- Job: carry the magnets of a ten-pole motor rotor on its shaft, and return their flux.
- Datum: shaft axis and the core's front end.
- Shaft seat: 19.035 js5, plain, with no key.
- Magnets: three neodymium rings, bore 31, outside 37, each 25 long, set end to end along the core and bonded. They are brittle, and hardly grow with heat.
- A balance ring, bore 19 and outside 34.5, stands against each end.
- Torque 9.6 N m peak, reversing; 5,000 rpm.
- Temperature rise up to 100 K.
- 5,000 a year.

Heat decides the outside diameter. A steel core grows 30.6 × 11.5 × 10⁻⁶ × 100 = 0.035 mm over 100 K, while the magnets barely move. At 30.6 it leaves 0.2 mm all round for a soft silicone bond. The silicone must lie in lengthwise stripes with bare gaps between them: squeezed, it keeps its volume, so it gives only where it can spread sideways. A closed film could crack the rings.

The bore is reamed to 19 H7. On the 19.035 seat the fit is 0.0095 to 0.0395 tight. Even the loosest gives about 32 MPa, and with friction 0.1 about 137 N m before the surfaces settle, so a plain shrink fit carries 9.6 N m.

The wall is 5.8 thick. Half a pole, 4.8 mm of rim, sends its flux through it, so the field in the steel stays below that at the magnets.

At 76 long the core leaves 1 mm in all for gaps between and beside the rings. It is a plain ring with 0.5 chamfers, turned from free-cutting bar.

CAD program (CadQuery, mm):

```python
"""Rotor core."""

import cadquery as cq

LEAD_IN = 0.5  # chamfer of seats and spigots
CORE_D, CORE_BORE, CORE_LENGTH = 30.6, 19, 76

result = (
    cq.Workplane("XY")
    .circle(CORE_D / 2)
    .circle(CORE_BORE / 2)
    .extrude(CORE_LENGTH)
    .faces("<Z or >Z")
    .edges()
    .chamfer(LEAD_IN)
)
```
